- Ring with the track of a vane motor; at least 1,250 cm³ a turn, 207 bar, 300 rpm, both directions.
- Datum: axis and mid-plane; angles from a dowel.
- Rotor: 177.8 across, ground 0.1 shorter than this ring, straying up to 0.18 sideways. Its 16 vanes have 9 mm tip radii and may reach radius 94.
- Six sealing blades, 6.1 thick and 12 high, ride on the rotor from 30°. Each may lift 0.4 and has two 8 mm springs, 31.55 each side of mid-plane, seated at radius 116.
- A plate on each face: 14 mm oil holes at radius 92.5, 9° after each blade on one face and 9° before it on the other. O-ring 242 × 2.5; two 10-32 screws at radius 107.95, at 120° and 300° counter-clockwise as seen on that face.
- At radius 107.95: twelve 5/8 bolts from 15°, and 15.88 dowels held tight at 0° and 180°.
- No contour grinder in the shop.
- 600 a year.

With a track at radius 94 and six pockets, 6π × (94² − 88.9²) × 76.1 gives 1,338 cm³, so the ring is 76.2 mm long.

Vanes stand 22.5° apart. Each pocket's constant arc keeps about 23° after blending, so a vane always seals it. The 15 mm blends are wider than the 9 mm vane tips, which can follow them. The lands at the blades lie at radius 89.15, 0.25 mm off the rotor and so beyond its 0.18 mm of stray.

The ring is turned from 42CrMo4, its contour milled and its slots broached. The bore is induction hardened, then ground by a narrow wheel in full-length strokes and polished. The shop has no contour grinder, so this grinding goes out to a contractor who has one. Two 3 mm holes at each slot's floor let the slot wheel run out. The floor at radius 101.3 stops a blade after 0.4 mm.

Scallops 16 mm deep lead oil in on both sides of every blade, at both faces, so the ring works either way round.

The part in FreeCAD (millimetres):

```python
"""Stator. About its middle, the same both ways round."""

import FreeCAD as App
import Part
from FreeCAD import Vector
from math import cos, radians, sin, sqrt

STATOR_D, STATOR_L = 273, 76.2
BOLT_R = 107.95
BOLT_HOLE_D = 16.7
BOLT_HEAD_ANGLE = 15
DOWEL_TIGHT_D = 15.86
CORD, GROOVE_W, GROOVE_DEPTH = 2.5, 3.4, 1.9  # O-rings and their face grooves
MAIN_RING = 242
ROTOR_R = 88.9
POCKETS = 6
LAND_R, ARC_R, RAMP_FROM, RAMP_TO, RAMP_BLEND = 89.15, 94, 3.4, 17.5, 15  # angles count from a stator vane
STATOR_VANE_ANGLE = 30
STATOR_SLOT_W = 6.2
STATOR_VANE_H = 12
STATOR_LIFT = 0.4
STATOR_SLOT_R = ROTOR_R + STATOR_VANE_H + STATOR_LIFT
CORNER_HOLE_D, CORNER_HOLE_Y = 3, 2.8  # the wheel runs out in them, each side of the floor
POCKET_W = 9
POCKET_DEPTH = 11
POCKET_CORNER = 2.2
SEAT_W = 12.5
STATOR_SEAT_R = 116
STATOR_POCKET_R = 98
SCALLOP_FROM, SCALLOP_TO, SCALLOP_W, SCALLOP_DEPTH = (93, 8), (90.5, 13.5), 12, 16  # radius, angle; a vane has passed the scallop before the vane ahead is vented
KEEPER_ANGLE = 60
KEEPER_D = 4.83
KEEPER_TAP_DEPTH = 16

ORIGIN = Vector(0, 0, 0)
BOTTOM = Vector(0, 0, -STATOR_L / 2)


def polar(r, angle):
    return Vector(r * cos(radians(angle)), r * sin(radians(angle)), 0)


def ring(shape, angle, count):
    """Copies of a shape, evenly round the Z axis from that angle."""
    return [shape.rotated(ORIGIN, Vector(0, 0, 1), angle + k * 360 / count) for k in range(count)]


def slot(start, end, width, depth):
    """A round-ended slot between two centres, down from Z = 0."""
    along = (end - start).normalize() * (width / 2)
    side = Vector(-along.y, along.x, 0)
    outline = Part.Wire([
        Part.LineSegment(start - side, end - side).toShape(),
        Part.Arc(end - side, end + along, end + side).toShape(),
        Part.LineSegment(end + side, start + side).toShape(),
        Part.Arc(start + side, start - along, start - side).toShape(),
    ])
    return Part.Face(outline).extrude(Vector(0, 0, -depth))


def groove(r, width=GROOVE_W, depth=GROOVE_DEPTH):
    """A groove of that mean radius, in a face."""
    base = Vector(0, 0, -depth)
    outer = Part.makeCylinder(r + width / 2, depth, base)
    return outer.cut(Part.makeCylinder(r - width / 2, depth, base))


def spring_pockets(seat_r, end_r):
    """A spring's pocket at each stator vane; the cutter runs across at the seat to leave it flat."""
    cutter_r = seat_r - POCKET_CORNER
    pocket = Part.makeBox(cutter_r - end_r, POCKET_W, POCKET_DEPTH, Vector(end_r, -POCKET_W / 2, -POCKET_DEPTH))
    corners = [
        e for e in pocket.Edges
        if abs(e.Vertexes[0].Z - e.Vertexes[1].Z) > 1 and e.Vertexes[0].X < (cutter_r + end_r) / 2
    ]
    pocket = pocket.makeFillet(POCKET_CORNER, corners)
    y = SEAT_W / 2 - POCKET_CORNER
    seat = slot(Vector(cutter_r, -y, 0), Vector(cutter_r, y, 0), 2 * POCKET_CORNER, POCKET_DEPTH)
    return ring(pocket.fuse(seat), STATOR_VANE_ANGLE, POCKETS)


def oil_slots(start, end, width, depth):
    """A slot each side of every stator vane."""
    (r0, a0), (r1, a1) = start, end
    slots = []
    for side in (1, -1):
        one = slot(polar(r0, side * a0), polar(r1, side * a1), width, depth)
        slots += ring(one, STATOR_VANE_ANGLE, POCKETS)
    return slots


def blend(before, after, corner, radius, side):
    """Start, middle and end of the arc that rounds a corner between two circles.

    Its centre lies outside both circles with side 1, inside both with side -1.
    """
    ra = before.Radius + side * radius
    rb = after.Radius + side * radius
    across = after.Center - before.Center
    d = across.Length
    across.normalize()
    x = (d**2 + ra**2 - rb**2) / (2 * d)
    foot = before.Center + across * x
    offset = Vector(-across.y, across.x, 0) * sqrt(ra**2 - x**2)
    centre = min((foot + offset, foot - offset), key=lambda p: (p - corner).Length)
    return (
        before.Center + (centre - before.Center).normalize() * before.Radius,
        centre + (corner - centre).normalize() * radius,
        after.Center + (centre - after.Center).normalize() * after.Radius,
    )


def stator_bore():
    """Six pockets: a land at each stator vane, a ramp, the sealing arc, a ramp."""
    pitch = 360 / POCKETS
    corners = ((LAND_R, -RAMP_FROM), (LAND_R, RAMP_FROM), (ARC_R, RAMP_TO), (ARC_R, pitch - RAMP_TO), (LAND_R, pitch - RAMP_FROM))
    circles, starts, middles, sides = [], [], [], []
    for k in range(POCKETS):
        turn = STATOR_VANE_ANGLE + k * pitch
        for (r0, a0), (r1, a1) in zip(corners, corners[1:]):
            start = polar(r0, turn + a0)
            middle = polar((r0 + r1) / 2, turn + (a0 + a1) / 2)
            circles.append(Part.Circle(start, middle, polar(r1, turn + a1)))
            starts.append(start)
            middles.append(middle)
            sides.append(1 if r0 == LAND_R else -1)
    blends = [blend(circles[i - 1], circles[i], starts[i], RAMP_BLEND, sides[i]) for i in range(len(circles))]
    edges = []
    for i in range(len(circles)):
        edges.append(Part.Arc(blends[i - 1][2], middles[i - 1], blends[i][0]).toShape())
        edges.append(Part.Arc(*blends[i]).toShape())
    return Part.Face(Part.Wire(edges))


stator = Part.makeCylinder(STATOR_D / 2, STATOR_L, BOTTOM)
bolt_hole = Part.makeCylinder(BOLT_HOLE_D / 2, STATOR_L, BOTTOM + Vector(BOLT_R, 0, 0))
dowel_hole = Part.makeCylinder(DOWEL_TIGHT_D / 2, STATOR_L, BOTTOM + Vector(BOLT_R, 0, 0))
stator = stator.cut(ring(bolt_hole, BOLT_HEAD_ANGLE, 12) + ring(dowel_hole, 0, 2))
bore = stator_bore().translated(BOTTOM).extrude(Vector(0, 0, STATOR_L))

# vane slots, from inside the bore out to their floors
vane_slot = Part.makeBox(
    STATOR_SLOT_R / 2, STATOR_SLOT_W, STATOR_L, BOTTOM + Vector(STATOR_SLOT_R / 2, -STATOR_SLOT_W / 2, 0)
)
vane_slots = ring(vane_slot, STATOR_VANE_ANGLE, POCKETS)
corner_holes = []
for y in (-CORNER_HOLE_Y, CORNER_HOLE_Y):
    hole = Part.makeCylinder(CORNER_HOLE_D / 2, STATOR_L, BOTTOM + Vector(STATOR_SLOT_R, y, 0))
    corner_holes += ring(hole, STATOR_VANE_ANGLE, POCKETS)
stator = stator.cut(bore).cut(vane_slots).cut(corner_holes)

# the same cuts in both end faces
keeper_hole = Part.makeCylinder(KEEPER_D / 2, KEEPER_TAP_DEPTH, Vector(BOLT_R, 0, -KEEPER_TAP_DEPTH))
keeper_holes = ring(keeper_hole, -KEEPER_ANGLE, 2)
cuts = groove((MAIN_RING + CORD) / 2).multiFuse(
    oil_slots(SCALLOP_FROM, SCALLOP_TO, SCALLOP_W, SCALLOP_DEPTH)
    + spring_pockets(STATOR_SEAT_R, STATOR_POCKET_R)
    + keeper_holes
)
cuts = cuts.translated(Vector(0, 0, STATOR_L / 2))

result = stator.cut(cuts).cut(cuts.rotated(ORIGIN, Vector(0, 1, 0), 180)).removeSplitter()
Part.show(result)
```
